Two fingers close a robot's gripper on parts up to 50 mm wide; design the finger. It turns 21° with a 6 mm brass bush, 20 mm long, that runs on an M3 screw in a slot 20.6 mm wide, with its pivot 27 mm from the gripper's centre line. From the pivot (x outward, y up), a rubber strip 18 wide, 2.5 thick and about 48 long is to be centred near (15, -59), facing inward. The drive comes from a steel lever 4.76 mm thick, lying 10.1 to 14.9 mm from one side of the finger. It sits on the same bush, comes in from the centre line, and has a 4 mm cross pin at (10, -10). The strip can see 100 N. Colleges will want to swap fingers for their own; 1,000 a year.

Users will change the shape, so a printed finger suits better than a moulded one. It is solid PETG, 20 mm wide, printed on its side. The layers then run along the finger, and the grip's bending doesn't pull them apart.

The root has a 5 mm slit, open toward the centre line, that takes the steel lever. Bush and cross pin tie lever and finger together 14 mm apart. At 100 N the grip makes 100 × 59 = 5,900 N mm, so each takes roughly 420 N. On the 4 mm pin, over 15 mm of plastic, that is 7 MPa, which PETG bears.

From the root the arm curves outward and leaves room for the part. It ends in a jaw 7 mm thick, hollowed to an 80 mm radius, on which the strip is glued. The hollow doesn't centre round parts: on a 50 mm one the closing strips lean 24° and push it up toward the gripper, so only friction holds it, at tan 24° = 0.44 or more. A 30 mm one needs over 0.7, and oily ones can slip loose. A finger for 50 mm round parts must have its jaw turned 22° about the strip's middle, tip outward, before it is made. That parts the jaw from the arm by 2 to 4 mm, so the gap behind the strip must be filled solid, down to the arm's end. Smaller round parts need a jaw shaped to them. Both holes are drilled to size after printing, since printed holes aren't true enough for the bush and pin.

CAD program (CadQuery, mm):

```python
"""Finger."""

import math
import cadquery as cq


def polar(radius, angle, centre=(0, 0)):
    return centre[0] + radius * math.cos(math.radians(angle)), centre[1] + radius * math.sin(math.radians(angle))


FINGER_WIDTH = 20
FINGER_BACK, FINGER_FACE = [(3, 6), (29, -23), (38, -68)], [(26, -68), (17, -36), (-1, -6)]
JAW_CENTRE = (-64.5, -48)
JAW_RADIUS = 80
JAW = 7
JAW_SPAN = (-26, 28)
PIVOT_BUSH = 6
LEVER_PIN = (10, -10)
LEVER_PIN_D = 4
FINGER_SLIT = [(-12, 12), (8, 12), (8, 1), (18.2, -11), (11, -18.2), (-12, -18.2)]


def jaw_band(inner, outer, height, span):
    """A part of a ring about the jaw's centre, between two radii and two angles."""
    start, end = span
    middle = (start + end) / 2
    return (
        cq.Workplane("XY")
        .moveTo(*polar(inner, start, JAW_CENTRE))
        .lineTo(*polar(outer, start, JAW_CENTRE))
        .threePointArc(polar(outer, middle, JAW_CENTRE), polar(outer, end, JAW_CENTRE))
        .lineTo(*polar(inner, end, JAW_CENTRE))
        .threePointArc(polar(inner, middle, JAW_CENTRE), polar(inner, start, JAW_CENTRE))
        .close()
        .extrude(height)
    )


def make_finger():
    """About its pivot, lying on its side; the slit in its root takes the steel lever."""
    slit = (
        cq.Workplane("XY", origin=(0, 0, FINGER_WIDTH / 2))
        .polyline(FINGER_SLIT)
        .close()
        .extrude(5)
        .edges("|Z")
        .filter(lambda e: e.Center().x < 10)
        .fillet(1)
        .edges("|Z")
        .filter(lambda e: e.Center().x > 10)
        .fillet(3.5)
    )
    jaw_middle = (JAW_CENTRE[0] + JAW_RADIUS + JAW, JAW_CENTRE[1], FINGER_WIDTH / 2)
    return (
        cq.Workplane("XY")
        .moveTo(*FINGER_BACK[0])
        .threePointArc(*FINGER_BACK[1:])
        .lineTo(*FINGER_FACE[0])
        .threePointArc(*FINGER_FACE[1:])
        .close()
        .extrude(FINGER_WIDTH)
        .union(cq.Workplane("XY").circle(7).extrude(FINGER_WIDTH))
        .union(jaw_band(JAW_RADIUS, JAW_RADIUS + JAW, FINGER_WIDTH, JAW_SPAN))
        # where the jaw meets the finger's face
        .edges("|Z")
        .edges(cq.selectors.NearestToPointSelector(jaw_middle))
        .fillet(1)
        # the jaw's free end
        .edges("|Z")
        .filter(lambda e: e.Center().y < -80)
        .fillet(1)
        .cut(slit)
        .faces(">Z")
        .workplane(origin=(0, 0, 0))
        .hole(PIVOT_BUSH)
        .pushPoints([LEVER_PIN])
        .hole(LEVER_PIN_D)
    )


result = make_finger()
```
